There's a small electronics box on the side of a moving mast, and it needs a front cover; 150 a year.

Datum: the lower corner of the box's front where it touches the mast, x away from the mast, z up. The front to be covered is 59 mm wide and 36 mm high, with an opening from x 2.5 to 56.5 and z 2.5 to 33.5. Above it the box rises another 6 mm, with its upper front edge rounded 5 mm. Behind it, at x 5, the box has two bosses with 2.3 mm pilot holes, 9 mm deep, for 2.9 mm tapping screws, at z 5.5 and 30.5.

The cover may stand up to 25 mm forward before it meets the probe head's path. It carries no load except its own in quick moves, must keep drips off a circuit board, and is in full view. It comes off for service with a screwdriver from the front.

At 150 a year a mould isn't worth its cost for a cover this size, so it is printed in PA12 powder and painted. Printing also allows thick and thin walls in one piece without sink marks.

Both bosses are on the mast side, so that wall is 10 mm thick and carries the two screws. The other walls are 2.5 mm. The far edge isn't screwed; it rests on the box's rim, which is enough for a part without load.

The lid is 14 mm deep, well inside the 25 mm allowed, and hollow behind its front. Its outline matches the 59 x 36 mm front, so the rims meet at the sides and below, where drips run past the joint. Above, they run down the box's higher front onto the lid's level top and stand there, and a plain butt joint without a seal wouldn't keep them out of the box. So the upper rim is recessed 1 mm over the full 59 mm, for a strip of soft self-adhesive closed-cell foam 2.5 mm wide and 1.5 mm thick, which the screws squeeze by a third. The foam pushes the unscrewed far edge forward: at about 0.05 N/mm² it gives 59 x 2.5 x 0.05 = 7.4 N, 29.5 mm from the mast. The screws, 5 mm from it, need 7.4 x 29.5 / 5 = 44 N together to hold the lid down, and each can hold well over 100 N in its boss. Even so, it keeps off drips, not a jet.

The screw holes are 3.4 mm with 6.4 mm counterbores, 4 mm deep, which sink the heads. A 16 mm screw then reaches 6 mm into its boss. The upper and lower front edges are rounded 3 mm.

CAD program (CadQuery, mm):

```python
"""Level lid. The brief's datum lies at x 21, y -6, z 27 here; y runs back, into the box."""

import cadquery as cq

CLEAR = {3: 3.4, 4: 4.5, 5: 5.5, 6: 6.6}

MAST_X = (-25, 21)
LEVEL_X, LEVEL_Y, LEVEL_Z, LID_Y, LID_TOP, LEVEL_WALL = (MAST_X[1], 80), (-6, 35), (27, 69), -20, 63, 2.5
LID_HOLES = [(26, 32.5), (26, 57.5)]
SEAL_GAP = 1  # for a foam strip 1.5 thick, squeezed by a third


def block(xs, ys, zs):
    return cq.Workplane(origin=(xs[0], ys[0], zs[0])).box(
        xs[1] - xs[0], ys[1] - ys[0], zs[1] - zs[0], centered=False
    )


(x0, x1), y1, z0, t = LEVEL_X, LEVEL_Y[0], LEVEL_Z[0], LEVEL_WALL

lid = block(LEVEL_X, (LID_Y, y1), (z0, LID_TOP)).edges("|X and <Y").fillet(3)
lid = lid.cut(block((x0 + 10, x1 - t), (LID_Y + t, y1), (z0 + t, LID_TOP - t)))
lid = lid.cut(block(LEVEL_X, (y1 - SEAL_GAP, y1), (LID_TOP - t, LID_TOP)))  # the foam's seat along the upper rim

result = (
    lid.copyWorkplane(cq.Workplane("XZ", origin=(0, LID_Y, 0)))
    .pushPoints(LID_HOLES)
    .cboreHole(CLEAR[3], 6.4, 4)
)
```
